A sliding battery pack lives at the tail of a hose-washed sprayer, in a box between the frame rails. Datum: the underside of the floor, the outside of the front wall and the middle; y runs aft.

- Rail faces at x ±115, from z 35 up; the box's sides are welded to them. A deck closes the top at z 75.
- A cross member stands 2 mm ahead of the front wall, from z 55 to 75.
- The pack is 212 wide, 256 long and 59 high and weighs 3.3 kg. It enters from the rear on runners welded to the sides at z 38.
- Its plug passes the front wall at x 0, z 33: body 20 mm, two M3 screws at x ±15.
- A door closes at y 266. Its foam seal presses on a frame, 6 mm wide, that is welded into the box's mouth. Its hinges take 3 mm rivets at x ±68 and ±82, y 258.
- Water that gets in must leave through 6 mm one-way drains.
- Shocks of 5 g; 500 a year.

Even at 5 g the pack pulls with only 160 N, and the rails stiffen both sides. So 1.2 mm sheet is enough. DC01 folds cleanly at that thickness and welds easily.

The box is one laser-cut blank with three bends: two sides and the front wall. The top stays open for the deck and the rear for the door. The sides close over the front wall with a 0.5 mm gap at each corner, which is welded shut, and small reliefs keep the bends from tearing. Inside it is 227.6 mm wide, which leaves nearly 8 mm each side of the pack.

The floor ends at y 263, short of the door, so that there is room for a seal. The plug's hole is 22 mm, 1 mm free all round. Four drain holes sit near the floor's corners, so water leaves whichever way the machine leans.

CAD program (FreeCAD, mm):

```python
"""Battery box. It is built with its floor's underside at z = 0 and its front wall's outside at y = 179; the heights among the constants are the machine's, where that underside lies at 213."""

import math
import FreeCAD as App
import Part
from FreeCAD import Vector

SIDES = (1, -1)
CLEAR = {3: 3.4, 4: 4.5, 5: 5.5, 6: 6.6, 8: 9}
THIN = 1.21
SHEET = 1.9
RAIL = 40
RAIL_X = 135
RAIL_Z = 268
RAIL_IN = RAIL_X - RAIL / 2
RAIL_TOP = RAIL_Z + RAIL / 2
CORNER_GAP = 0.5
BOX_Z, BOX_FRONT, DOOR_Y = 213, 179, 445
DOOR_GAP = 2.8
BOX_BACK = DOOR_Y - DOOR_GAP
DRAIN_HOLE = 6  # for one-way drains in the floor
BOX_DRAINS = [(s * 100, y) for s in SIDES for y in (191, 430)]
RIVET_HOLE = 3.2
HINGE_X = 75
HINGE_D = 4.4
HINGE_HOLE = (7, 12)
HINGE_Y = DOOR_Y + SHEET + HINGE_D / 2
DOCK_Z = 246
DOCK_D = 20
DOCK_SCREW = 15
HINGE_BOLTS_X = [s * HINGE_X + k * HINGE_HOLE[0] for s in SIDES for k in SIDES]


def folded(corner, inward, along, floor, height, t):
    """Floor strip and upright wall of thickness t, joined by a bend whose inside radius is one thickness."""
    def p(u, z):
        return corner + inward * u + Vector(0, 0, z)

    r = 2 * t
    mid_out, mid_in = r - r * math.sqrt(0.5), r - t * math.sqrt(0.5)
    edges = [
        Part.makeLine(p(floor, 0), p(r, 0)),
        Part.Arc(p(r, 0), p(mid_out, mid_out), p(0, r)).toShape(),
        Part.makeLine(p(0, r), p(0, height)),
        Part.makeLine(p(0, height), p(t, height)),
        Part.makeLine(p(t, height), p(t, r)),
        Part.Arc(p(t, r), p(mid_in, mid_in), p(r, t)).toShape(),
        Part.makeLine(p(r, t), p(floor, t)),
        Part.makeLine(p(floor, t), p(floor, 0)),
    ]
    return Part.Face(Part.Wire(edges)).extrude(along)


def pan(front, back, height):
    """A pan between the rails, with a front wall between its sides."""
    setback, relief, ear = 2 * THIN, 1.5, RAIL_IN - THIN - CORNER_GAP
    half = RAIL_IN - setback - relief
    y0 = front + setback + relief

    right, left = [
        folded(Vector(s * RAIL_IN, front, 0), Vector(-s, 0, 0), Vector(0, back - front, 0), RAIL_IN, height, THIN)
        for s in SIDES
    ]
    # the floor and the sides' feet stop short of the front bend
    knee = setback + 1
    notch = Part.makeBox(2 * RAIL_IN + 2, y0 - front + 1, knee + 1, Vector(-RAIL_IN - 1, front - 1, -1))
    sides = right.fuse(left).cut(notch)

    wall = folded(Vector(-half, front, 0), Vector(0, 1, 0), Vector(2 * half, 0, 0), y0 - front, height, THIN)
    foot = setback + 2
    ears = Part.makeBox(2 * ear, THIN, height - foot, Vector(-ear, front, foot))
    return sides.multiFuse([wall, ears]).removeSplitter()


def dock_holes():
    y, z = BOX_FRONT - 1, DOCK_Z - BOX_Z
    holes = [Part.makeCylinder(DOCK_D / 2 + 1, THIN + 2, Vector(0, y, z), Vector(0, 1, 0))]
    for s in SIDES:
        holes.append(Part.makeCylinder(CLEAR[3] / 2, THIN + 2, Vector(s * DOCK_SCREW, y, z), Vector(0, 1, 0)))
    return holes


box = pan(BOX_FRONT, BOX_BACK, RAIL_TOP - BOX_Z)

holes = dock_holes()
holes += [Part.makeCylinder(DRAIN_HOLE / 2, THIN + 2, Vector(x, y, -1)) for x, y in BOX_DRAINS]
holes += [Part.makeCylinder(RIVET_HOLE / 2, THIN + 2, Vector(x, HINGE_Y - HINGE_HOLE[1], -1)) for x in HINGE_BOLTS_X]

result = box.cut(holes).removeSplitter()
Part.show(result)
```
